Users pass their own temperature probe, up to 20 mm thick, through the back wall of a freezer. This part lines that passage through the insulation.

On one side is the chamber's steel back, on the other the cabinet's back sheet. Their facing surfaces are 102.2 mm apart, and each has a 25 mm hole on the same axis. The part is set against the chamber first; the back sheet then closes over it, and foam is poured round it. No foam may get into the passage. A rubber bung is pushed in from each end, with sealing ribs 26.4 mm across that bear 4 and 10 mm inside the part.

Refrigerant tubes 10 mm thick cross the chamber's back 56 mm above and below the axis. One end is at −86 °C, the other at up to 32 °C. There is no load beyond the foam's pressure and the bungs' squeeze. We build 2,000 freezers a year, with one port each.

This is a plain tube, because both of its ends only have to meet flat sheet. It is sawn to 98.2 mm, 4 mm less than the nominal distance between the two sheets, and gets a ring of double-sided closed-cell foam tape on each end, 32 mm outside, 27 mm inside and 3 mm thick. Squeezed to 2 mm each, the rings fill the 102.2 mm. A bare tube of the full length would not surely keep the rising foam out: neither end is squeezed, so a tube sawn 0.5 mm short, or a back sheet that bows out by as much, leaves a 0.5 mm slit into the passage. The rings are squeezed by 2 mm in all, so 1 mm is left even when both happen at once. The first ring also sticks the tube to the chamber, lined up on a plug through its hole, and the second sticks it to the back sheet. That holds it on the holes' axis until the foam sets.

The bore is 25 mm, flush with both holes. A 20 mm probe passes with 5 mm to spare and meets no step, only a groove 2 mm wide and 1 mm deep at each ring. The bungs' 26.4 mm ribs are squeezed by 0.7 mm a side. They sit 4 and 10 mm from the sheets, which is 2 and 8 mm inside the tube itself, so they bear on its bore and not on the rings. The outside diameter is 32 mm. That leaves a 3.5 mm wall, whose ends carry the 2.5 mm wide rings 1 mm back from the bore, so that the squeezed tape stays out of the passage. It is well clear of the refrigerant tubes.

The material is polycarbonate, which stays tough in the cold and conducts little. Along the wall it leaks at most 0.2 × 0.000313 m² × 118 K / 0.098 m = 0.08 W. The same tube in stainless steel would conduct about 75 times as well and could frost the outer end. The foam bonds to the outside and holds it, so it needs no flange.

CAD program (FreeCAD, mm):

```python
"""Probe sleeve."""

import FreeCAD as App
import Part
from FreeCAD import Vector

SKIN = 0.8
DEPTH = 800
LINER_BACK = 697
PROBE_BORE = 25
RING_T = 2  # foam tape on each end, 3 thick until it is squeezed

d = 32
bore = PROBE_BORE
length = DEPTH - LINER_BACK - SKIN - 2 * RING_T

result = Part.makeCylinder(d / 2, length).cut(Part.makeCylinder(bore / 2, length))
Part.show(result)
```
